When a therapist steadies a walking robot from behind, the patient's pelvis presses back against one small area above the seat. This part is the soft core that takes that push.

Requirements:
- It sits on a flat fabric pad 94 mm high and at least 260 mm wide. A sewn band covers the pad's lowest 12 mm and must stay clear.
- A stretched fabric cover, 1 mm thick, goes round its front and sides.
- Push: up to 400 N for moments, and light contact for an hour.
- No edge may be felt through clothing, standing or seated.
- It stands out 30 mm at most, cover included.
- 100 a year, replaceable when it has gone flat.

The free height on the pad is 82 mm. A foam block 74 mm high, 76 mm with its cover, fits there with a little to spare. I make it 204 mm wide, to spread the push across the pelvis, and 20 mm thick.

The front rim is rounded to 12 mm all round and the corners, seen from the front, to 19 mm. No edge presses into the wearer, and the cover stretches over without creases. The back stays flat to lie on the pad.

Rounding leaves a flat front of about 180 × 50 mm. At 400 N that is 400 / 9,000 = 0.044 MPa, so the foam must be a firm grade or it will bottom out; I would settle the grade by trying it on people. The block is cut from sheet and its rim shaped afterwards. At 100 a year a foam mould would not pay.

The part in CadQuery (millimetres):

```python
"""Pelvic cushion, drawn lying on its back: y is up, z points from the pad to the wearer, and the origin is the middle of the back."""

import cadquery as cq

CUSHION_T = 20
CLOTH_T = 1

PELVIC_CUSHION = (206, 76, 972)


def cushion_foam(size):
    w, h = size[0] / 2, size[1] / 2
    return (
        cq.Workplane("XY")
        .box(2 * (w - CLOTH_T), 2 * (h - CLOTH_T), CUSHION_T, centered=(True, True, False))
        .edges("|Z")
        .fillet(20 - CLOTH_T)
        .faces(">Z")
        .edges()
        .fillet(12)
    )


result = cushion_foam(PELVIC_CUSHION)
```
